We need the hinged upright for both framed doors of a pair: 120 a year. The opening is 920 mm high, with 2 mm gaps above, below and at the hinged edge. The door closes flush against a stop 22 mm behind the case front. Datum: the hinged edge, the door's outer face and mid-height.

Two butt hinges sit at ±375 mm. Each leaf is 64 mm long and 1.8 mm thick, reaches 14.5 mm in from the outer face, where its corners are rounded to 4 mm, and has three 3.5 x 16 mm screws, 10 mm in from that face and 22 mm apart. The pin stands 3 mm in front of the face. The case leaves are let in flush, and closed leaves stand 2 mm apart. 

The door's rails are 60 mm high, set flush with its top and bottom. Their tenons are 7.8 mm thick, 14.5 mm long and 45 mm high, in mid-thickness. A panel 7.6 mm thick at its edges floats in the same plane, entering 12.5 mm, with 2.5 mm to swell.

A child may hang on the free edge, 411 mm away, with 250 N.

The child's weight tries to pull the upper hinge out: 250 x 411 / 750 = 137 N. This acts at the pin and pries the leaf about its inner edge, 17.5 mm from the pin but only 4.5 mm from the screws. Together they take 137 x 17.5 / 4.5 = 533 N, or 178 N on each of the three. That calls for a hardwood with depth behind the screws. I use teak 22 mm thick and 60 mm wide, with pilots 2.5 mm wide and 17 mm deep. The screws enter across the grain, where they hold best. With 10 mm of full thread in teak, each pulls out at roughly 1000 N, so they hold the child.

One groove serves both rails and panel. It is 8 mm wide and 15 mm deep in mid-thickness and runs the full 916 mm, so there are no separate mortises to cut. The depth gives the panel its 12.5 mm of hold and 2.5 mm of room, and the tenons 0.5 mm to spare.

Each hinge recess is as deep as the leaf, 1.8 mm, which keeps the 2 mm gap. Hinges at equal distances from mid-height let the same piece hang left or right. It is sawn, grooved lying flat, then recessed on edge.

CAD program (CadQuery, mm):

```python
"""Hinge stile."""

import cadquery as cq

LOW = 1110
TOP_T = 28
LOW_Z = LOW - TOP_T
FOOT_H = 28
GROOVE, FIT, CORNER = 8, 0.2, 4
FRONT_T, FRONT_RAIL = 22, 64
FRONT_BOTTOM_H = 70
SILL = FOOT_H + FRONT_BOTTOM_H
PILOT_35 = 2.5
LONG_PILOT = 17
GAP = 2
STILE = 60
DOOR_GROOVE = 15
DOOR_H = LOW_Z - FRONT_RAIL - SILL - 2 * GAP
HINGE_L = 64
LEAF_W = 17.5
LEAF_T = 1.8
PAIR_PITCH = 750
HINGE_SCREW_IN, HINGE_SCREW_PITCH, PROUD = 10, 22, 3


def wall(x, way, y, z):
    """The face of an upright that looks along way; its first axis runs to the front."""
    return cq.Plane(origin=(x, y, z), xDir=(0, 1, 0), normal=(way, 0, 0))


def hinge_screws(pitch):
    return [(-HINGE_SCREW_IN, a * pitch / 2 + b * HINGE_SCREW_PITCH) for a in (-1, 1) for b in (-1, 0, 1)]


def hinge_seats(face, pitch, pilot):
    """Recesses and pilots for a door's two hinges, from the front edge of the face."""
    seats = (
        cq.Workplane(face)
        .rarray(1, pitch, 1, 2)
        .rect(2 * (LEAF_W - PROUD) + FIT, HINGE_L + FIT)
        .extrude(-LEAF_T)
        .edges("|X")
        .fillet(CORNER)
    )
    pilots = cq.Workplane(face).pushPoints(hinge_screws(pitch)).circle(PILOT_35 / 2).extrude(-pilot)
    return seats.union(pilots)


def stile():
    """Its outer edge lies on x = 0 and its inner face on y = 0."""
    groove = cq.Workplane("XY", origin=(STILE, FRONT_T / 2, 0)).box(2 * DOOR_GROOVE, GROOVE, DOOR_H)
    return cq.Workplane("XY").box(STILE, FRONT_T, DOOR_H, centered=(False, False, True)).cut(groove)


pitch = PAIR_PITCH

result = stile().cut(hinge_seats(wall(0, -1, FRONT_T, 0), pitch, LONG_PILOT))
```
